This is the turning part of a stockpot's tap, 300 a year. Heights are from the waterway's centre, on the upright axis.

The phosphor bronze barrel has a seat tapering 1:7 on the diameter, 23 mm wide at its top, 33 mm up. Below -20 mm it is relieved to 16.5 mm, and it ends at -23. The waterway is an oval, 11 mm wide and 20 high. Allow 2 mm of sinking by wear.

Under the barrel come a washer with a 2 mm web, which must turn with you (hole 10.2 mm, flats 8.4 apart), a spring 2.5 mm high when fitted, pulling 40 N, and an M8 nut 6.5 mm thick. Cooks remove the nut for washing; it must need no setting. A 6 mm lever with a 12.1 mm square hole sits at 52.5 mm, under a 6.5 mm spacer and an M8 x 20 screw.

A quarter turn shuts it. Pass 8 litres a minute under 300 mm of hot stock, without lead.

It is turned from the barrel's own phosphor bronze, so heat can't bind the pair, and lapped into its seat. Cone, neck and tail are cut in one chucking to stay true.

The port is a round-ended slot 8 x 20 mm, 146 mm². At 0.6 × 146 mm² × 2.4 m/s it passes about 12.6 litres a minute. Shut, it leaves about 4 mm of solid cone between its edge and the waterway's. A wider slot would eat into that.

The cone ends at -20.5 mm, 2.5 mm above the barrel's underside, which is the room to sink. Below it a 10 mm shank with flats 8.2 mm apart drives the washer and ends at -27.5. The nut locks against that end, so the spring's height is set by the metal.

On top, a 12 mm square 5.5 mm high stands on a 16 mm stem. It is lower than the lever, so the screw clamps the lever and not the plug. The thread is 16 mm deep. The neck carries a 27 mm bead.

The part in FreeCAD (millimetres):

```python
"""Plug. Shut: the port runs along x, as the lever does."""

import FreeCAD as App
import Part
from FreeCAD import Vector

BARREL_TOP = 33
BARREL_BOTTOM = -23
LINE_DEPTH = 0.4
PLUG_D, NECK_LINE, BEAD_D, BEAD_Z, BEAD_H, BEAD_EDGE = 23, 41.5, 27, 46, 3.5, 1.2
TAPER, TAKE_UP = 1 / 7, 2.5  # one cone for plug and seat, lapped together, with room for the plug to sink
PORT_W, PORT_H, STEM_D, SQUARE, SQUARE_H = 8, 20, 16, 12, 5.5
THREAD = 8
TAIL_END = -38
TAIL_CHAMFER = 0.8
TAP_DRILL, TAP_DEPTH, DRILL_DEPTH, RELIEF_D, RELIEF_W = 6.8, 16, 20, 6.2, 2
SHANK_D, SHANK_AF = 10, 8.2  # a plain shank with two flats drives the keyed washer, and the nut locks on its end
WASHER_STEP = 2
LEVER_Z = 52.5
WAVE_FITTED = 2.5
CONE_END, PLUG_TOP = BARREL_BOTTOM + TAKE_UP, LEVER_Z + SQUARE_H
SHANK_END = BARREL_BOTTOM - WASHER_STEP - WAVE_FITTED


def turned(points):
    """A body of revolution about z, from (radius, z) corners."""
    corners = [Vector(r, 0, z) for r, z in points]
    profile = Part.Face(Part.makePolygon(corners + corners[:1]))
    return profile.revolve(Vector(0, 0, 0), Vector(0, 0, 1), 360)


def seat_r(z):
    return (PLUG_D - (BARREL_TOP - z) * TAPER) / 2


def incised(radius, z):
    """The three corners of a fine incised line at height z."""
    return [(radius, z - LINE_DEPTH), (radius - LINE_DEPTH, z), (radius, z + LINE_DEPTH)]


neck, tail = PLUG_D / 2, THREAD / 2
plug = turned([(0, TAIL_END), (tail - TAIL_CHAMFER, TAIL_END), (tail, TAIL_END + TAIL_CHAMFER), (tail, SHANK_END - RELIEF_W),
               (RELIEF_D / 2, SHANK_END - RELIEF_W), (RELIEF_D / 2, SHANK_END), (SHANK_D / 2, SHANK_END), (SHANK_D / 2, CONE_END), (seat_r(CONE_END), CONE_END),
               (neck, BARREL_TOP), *incised(neck, NECK_LINE), (neck, BEAD_Z), (BEAD_D / 2, BEAD_Z), (BEAD_D / 2, BEAD_Z + BEAD_H),
               (STEM_D / 2, BEAD_Z + BEAD_H), (STEM_D / 2, PLUG_TOP), (0, PLUG_TOP)])
bead_edges = [e for e in plug.Edges
              if isinstance(e.Curve, Part.Circle) and abs(e.Curve.Radius - BEAD_D / 2) < 1e-6]
plug = plug.makeFillet(BEAD_EDGE, bead_edges)

around_square = Part.makeCylinder(STEM_D, SQUARE_H, Vector(0, 0, LEVER_Z)).cut(
    Part.makeBox(SQUARE, SQUARE, SQUARE_H, Vector(-SQUARE / 2, -SQUARE / 2, LEVER_Z)))
beside_flats = [
    Part.makeBox(2 * SHANK_D, SHANK_D, CONE_END - SHANK_END, Vector(-SHANK_D, y, SHANK_END))
    for y in (SHANK_AF / 2, -SHANK_AF / 2 - SHANK_D)
]

port_r, port_z = PORT_W / 2, (PORT_H - PORT_W) / 2
p1, p2 = Vector(-PLUG_D, port_r, -port_z), Vector(-PLUG_D, port_r, port_z)
p3, p4 = Vector(-PLUG_D, -port_r, port_z), Vector(-PLUG_D, -port_r, -port_z)
slot = Part.Wire([
    Part.LineSegment(p1, p2).toShape(),
    Part.Arc(p2, Vector(-PLUG_D, 0, PORT_H / 2), p3).toShape(),
    Part.LineSegment(p3, p4).toShape(),
    Part.Arc(p4, Vector(-PLUG_D, 0, -PORT_H / 2), p1).toShape(),
])
port = Part.Face(slot).extrude(Vector(2 * PLUG_D, 0, 0))

plug = plug.cut(around_square)
for beside_flat in beside_flats:
    plug = plug.cut(beside_flat)
plug = plug.cut(port)

plug = plug.cut(Part.makeCylinder(THREAD / 2, TAP_DEPTH, Vector(0, 0, PLUG_TOP - TAP_DEPTH)))
plug = plug.cut(Part.makeCylinder(TAP_DRILL / 2, DRILL_DEPTH, Vector(0, 0, PLUG_TOP - DRILL_DEPTH)))

result = plug.removeSplitter()
Part.show(result)
```
